- The mandrel is the core shaft of a subsea brush. It turns two brush cores that slide on from below.
- Datum: the shoulder on which an end collar seats; up is positive.
- Cores: 50 mm bore, 120 mm long each, stacked from 0 to 240 mm, with 0.8 mm of end play for heat.
- Keys: two of 8 x 7 x 80 mm, seated 4 mm deep, centred at 60 and 180 mm on one line.
- Top: a spindle pilot of 31.94 x 62 mm enters from 246 mm down. Its 10 mm cross pin, 45 mm long, is at 213 mm, square to the keys, and a core must cover it.
- A bush's thrust face, 54 mm across, lies at 246.3 mm.
- Bottom: the end collar's bore is 30 mm, 53 mm deep; a 6 mm pin crosses it at -43 mm, in line with the keys.
- Loads: 45 N m; 500 N sideways at -68 mm.
- Seawater; make 20 a year.

The cores must slide off downward, so the largest step is at the top and each one below it is smaller. I turn the mandrel from 316 bar, 298 mm long.

A 54 mm collar from 240.8 to 246 mm does two jobs: it stops the cores with their 0.8 mm of play, and its upper face takes upward thrust on the bush. The arbor is 49.5 mm, an easy slide in the 50 mm cores. The 45 mm pin therefore lies inside it, and the core covers both ends.

The socket is 32 mm and 64 mm deep. Where the upper key seat passes over it, 4.75 mm of wall remains. Key seats are milled 7.97 mm wide, so the keys stay put when the cores come off.

The stub is 29.9 mm across and 52 mm long. The side load makes 500 x 0.068 = 34 N m at its root, only 13 MPa.

The part in CadQuery (millimetres):

```python
"""Mandrel."""

import cadquery as cq

EDGE = 0.5  # broken edge
LEAD = 1  # lead-in
BRUSH_Z = 100
RINGS = 20
RING_PITCH = 12
CORES = 2  # each is short enough to be bored and grooved from its ends
CORE_RINGS = RINGS // CORES
CORE_L = CORE_RINGS * RING_PITCH
CORE_PLAY = 0.8  # lets the PVC grow on a hot deck
CORE_BORE = 50
KEY_W = 8
KEY_H = 7
KEY_L = 80
KEY_SEAT_W = KEY_W - 0.03  # DIN 6885 tight seat, the middle of P9
KEY_SEAT_DEPTH = 4
KEY_ANGLE = 90  # from the drive pin
FLANGE_D = 54  # also of the thrust collars on spindle and mandrel
SHOULDER_Z = BRUSH_Z + CORES * CORE_L + CORE_PLAY  # stops the cores
SPLIT_Z = SHOULDER_Z + 5.2  # top of the mandrel's thrust collar
PILOT_BORE = 32
PILOT_L = 62
PILOT_DEPTH = PILOT_L + 2
PIN_D = 10  # ISO 8742 centre-grooved drive pin; the upper core covers its ends
PIN_Z = SPLIT_Z - 33  # between two rings of bristle heads, which lie in the core's bore
ARBOR_D = CORE_BORE - 0.5
STUB_BORE = 30
STUB_D = STUB_BORE - 0.1
STUB_Z = 48
NOSE_PIN_D = 6
NOSE_PIN_Z = STUB_Z + 1.5 * NOSE_PIN_D

MANDREL_END = STUB_Z - BRUSH_Z
MANDREL_SHOULDER = SHOULDER_Z - BRUSH_Z
MANDREL_TOP = SPLIT_Z - BRUSH_Z
MANDREL_PIN = PIN_Z - BRUSH_Z
MANDREL_NOSE_PIN = NOSE_PIN_Z - BRUSH_Z
KEY_SEATS = [(0, (core + 0.5) * CORE_L) for core in range(CORES)]

stub = (
    cq.Workplane("XY", origin=(0, 0, MANDREL_END))
    .circle(STUB_D / 2)
    .extrude(-MANDREL_END)
    .faces("<Z")
    .chamfer(LEAD)
)
arbor = cq.Workplane("XY").circle(ARBOR_D / 2).extrude(MANDREL_SHOULDER).faces("<Z").chamfer(LEAD)
flange = (
    cq.Workplane("XY", origin=(0, 0, MANDREL_SHOULDER))
    .circle(FLANGE_D / 2)
    .extrude(MANDREL_TOP - MANDREL_SHOULDER)
    .faces(">Z")
    .chamfer(EDGE)
)

key_seats = (
    cq.Workplane("YZ", origin=(ARBOR_D / 2 - KEY_SEAT_DEPTH, 0, 0))
    .pushPoints(KEY_SEATS)
    .slot2D(KEY_L, KEY_SEAT_W, 90)
    .extrude(KEY_H)
    .rotate((0, 0, 0), (0, 0, 1), KEY_ANGLE)
)
pin_hole = cq.Workplane("YZ", origin=(0, 0, MANDREL_PIN)).circle(PIN_D / 2).extrude(CORE_BORE / 2, both=True)
nose_pin_hole = (
    cq.Workplane("XZ", origin=(0, 0, MANDREL_NOSE_PIN)).circle(NOSE_PIN_D / 2).extrude(STUB_BORE / 2, both=True)
)

mandrel = (
    arbor.union(stub)
    .union(flange)
    .faces(">Z")
    .workplane(origin=(0, 0, MANDREL_TOP))
    .hole(PILOT_BORE, PILOT_DEPTH)
    .faces(">Z")
    .edges(cq.selectors.RadiusNthSelector(0))
    .chamfer(LEAD)
    .cut(key_seats)
    .cut(pin_hole)
    .cut(nose_pin_hole)
)

result = mandrel
```
